Design the disc that passes a 390 N clamp up to an alumina washer beneath a 300 V anode. It is earthed, works in vacuum at several hundred degrees and must shed heat by radiation.

Take its underside, which rests on a flat plate, as datum. A lower alumina washer rises 0.5 mm above the datum and must be centred but not clamped. The upper washer's underside lies at 1.4 mm and must be centred too. Both are 28 mm across with 22 mm bores. Between them floats a hot disc of 24.8 mm, which needs 0.5 mm all round when centred. The anode's flat face is at 2.5 mm, and its rim, 45 mm in bore, hangs down to 1.2 mm. Three 2.85 mm screws pass 18.2 mm out at 110°, 230° and 350°. A live pin, 3.6 mm thick, passes at 300° on the same circle. Live parts need 0.5 mm of clearance after 0.2 mm of sideways float. Yearly need: 200.

The clamp is light but the place is hot, so this is 304 stainless, blackened to radiate. Both seats are turned in one chucking, which keeps the two washers in line; the parted face is then ground.

It is 1.7 mm thick: 1.4 mm up to the upper washer, plus a 0.3 mm seat that centres it. A 26.4 mm bore leaves a 0.8 mm ledge under the washer, where 390 N over 68 mm² is under 6 MPa. The same bore clears the floating disc by 0.8 mm. The lower seat is 0.6 mm deep, so the lower washer keeps 0.1 mm of play.

With a square top edge the 44.2 mm disc would come within 0.4 mm of the anode's rim. A 1.2 mm chamfer makes that 0.78 mm.

The live pin passes a notch 6 mm wide, with 1.2 mm each side. A closed hole of that width would cut into the chamfer, so the notch runs out to the edge.

The model, in CadQuery:

```python
"""Upper retainer."""

import cadquery as cq

STACK_R, STACK_ANGLE, STACK_COUNT = 18.2, 110, 3
KEY_ANGLE = 300  # notch for the live pin
RING_D = 28
RING_SEAT_D = RING_D + 0.2
RETAINER_D = 44.2
UPPER_T, RETAINER_HOLE = 1.7, 3.2
UPPER_CHAMFER = 1.2  # stays 0.6 clear of the anode's rim, wherever that floats
UPPER_BORE, UPPER_SEAT, TRAP_DEPTH = 26.4, 0.3, 0.6  # a web between the two alumina washers takes the clamp
NOTCH_W = 6

retainer = (
    cq.Workplane("XY")
    .circle(RETAINER_D / 2)
    .extrude(UPPER_T)
    .faces(">Z")
    .edges()
    .chamfer(UPPER_CHAMFER)
)
retainer = (
    retainer.faces(">Z")
    .workplane(origin=(0, 0, UPPER_T))
    .cboreHole(UPPER_BORE, RING_SEAT_D, UPPER_SEAT)
)
retainer = retainer.cut(cq.Workplane("XY").circle(RING_SEAT_D / 2).extrude(TRAP_DEPTH))
retainer = retainer.cut(
    cq.Workplane("XY")
    .polarArray(STACK_R, STACK_ANGLE, 360, STACK_COUNT)
    .circle(RETAINER_HOLE / 2)
    .extrude(UPPER_T)
)

notch = (
    cq.Workplane("XY")
    .center((STACK_R + RETAINER_D / 2) / 2, 0)
    .slot2D(RETAINER_D / 2 - STACK_R + NOTCH_W, NOTCH_W)
    .extrude(UPPER_T)
    .rotate((0, 0, 0), (0, 0, 1), KEY_ANGLE)
)
retainer = retainer.cut(notch)

result = retainer
```
